- Seals the lid of an electronics box that stands upright in the nose of a field robot.
- Datum: the middle of the box's opening, which is 296 × 152 mm.
- Rim and lid are flat 2 mm aluminium sheet, 332 × 188 mm.
- Ten M4 screws: at x = ±53 and ±159 with y = ±87, and at x = ±159 with y = 0.
- Round spacers on the screws, 8 mm outside and 2 mm high, set the gap between rim and lid.
- Rain, spray mist, hosing, −10 to 50 °C.
- The lid comes off for fuses, so the seal must recover and be easy to replace.
- 12 a year.

Thin sheet bows between screws that stand up to 106 mm apart, so the seal has to be soft. Solid rubber would push the lid open there. Closed-cell EPDM sponge follows the sheet, takes up no water and stands weather.

The spacers fix the gap at 2 mm. Sponge 3 mm thick is then squeezed by a third, however hard the screws are tightened, and springs back when the lid comes off.

It is a single frame, laser cut from sheet, with no joints that could leak and no die to pay for at twelve a year. It covers the whole rim, 18 mm wide. The holes are 8 mm, to fit round the spacers. They lie toward the outside, so an unbroken band of 7 mm runs between them and the opening, and water that follows a screw still stays out.

The part in CadQuery (millimetres):

```python
"""Lid gasket."""

import cadquery as cq

PAD_T = 3
FOAM_GAP = 2
GASKET_STOP = (4.3, 8, FOAM_GAP)  # bore, outside and height of the spacers that a gasket's screws clamp on
BOX = (300, 156, 90)
BOX_FLANGE = 16
SHEET_T = 2

LID, BOX_ROOM = ([side + 2 * by for side in BOX[:2]] for by in (BOX_FLANGE, -SHEET_T))
LID_SCREWS = [(a * (LID[0] / 2 - 7), b * (LID[1] / 2 - 7)) for a, b in [(a, b) for a in (-1, -1 / 3, 1 / 3, 1) for b in (-1, 1)] + [(-1, 0), (1, 0)]]
hole = GASKET_STOP[1]

opening = cq.Workplane("XY").rect(*BOX_ROOM).extrude(PAD_T).edges("|Z").fillet(2)

result = (
    cq.Workplane("XY")
    .rect(*LID)
    .extrude(PAD_T)
    .edges("|Z")
    .fillet(4)
    .cut(opening)
    .faces(">Z")
    .workplane(origin=(0, 0, 0))
    .pushPoints(LID_SCREWS)
    .hole(hole)
)
```
